- Keeps a toothed belt on its pulley. One sits at each end of the teeth, and both ends should take the same part.
- Datum: the end face of the teeth.
- Pulley: 148.7 mm over the teeth, which are 45 mm long; four M5 threads on a 124 mm circle in each end.
- At the rear end a round step, 100.1 mm in diameter, stands up from the face. At the front end a 100 mm clamping disc stands 4 mm proud of the teeth and must come out forwards with the flange in place.
- Belt: 14M profile, 40 mm wide, its back about 4 mm above the tooth tips. It wanders sideways and must not be cut.
- A fixed plate stands 21 mm behind the rear end of the teeth.
- 4,000 rpm, with oil and paper dust; 6,000 a year.

The sideways force of a belt is small, so the shape follows from guiding it gently. The flange is a ring of 4 mm S235, laser-cut, then flared on the lathe and drilled.

The outside is 184 mm, nearly 18 mm above the tooth tips and well above the belt's back. Over the last 9 mm the inner face falls away by 1.8 mm, about 11°. A wandering belt meets a slope instead of an edge.

The bore is 100.5 mm. It locates on the rear step with 0.2 mm all round, and at the front lets the clamping disc pass with 0.25 mm. One part therefore serves both ends.

At 4 mm thick it lies flush with that disc, and the rear one leaves 17 mm to the fixed plate. Four countersunk M5 screws keep the outside smooth where hands and dust come near, and their cones help to centre the ring.

The model, in CadQuery:

```python
"""Pulley flange."""

import math
import cadquery as cq

CLEAR = {3: 3.4, 4: 4.5, 5: 5.5, 8: 9, 12: 14}
CSK_HEAD = 11.2  # ISO 10642 M5
DISC_D, DISC_THICK, DISC_BORE = 184, 4, 100.5
FLARE_W, FLARE_H = 9, 1.8
DISC_SCREW = 5
DISC_CIRCLE = 124


def polar(radius, degrees):
    return radius * math.cos(math.radians(degrees)), radius * math.sin(math.radians(degrees))


def circle_of(diameter, count, start=0):
    return [polar(diameter / 2, start + 360 / count * k) for k in range(count)]


DISC_SCREWS = circle_of(DISC_CIRCLE, 4, 45)

bore, outer = DISC_BORE / 2, DISC_D / 2
flange = (  # z = 0 lies on the teeth; the rim is flared to lead the belt in
    cq.Workplane("XZ")
    .polyline([(bore, 0), (outer - FLARE_W, 0), (outer, FLARE_H), (outer, DISC_THICK), (bore, DISC_THICK)])
    .close()
    .revolve(360, (0, 0, 0), (0, 1, 0))
    .faces(">Z")
    .workplane(origin=(0, 0, DISC_THICK))
    .pushPoints(DISC_SCREWS)
    .cskHole(CLEAR[DISC_SCREW], CSK_HEAD, 90)
)

result = flange
```
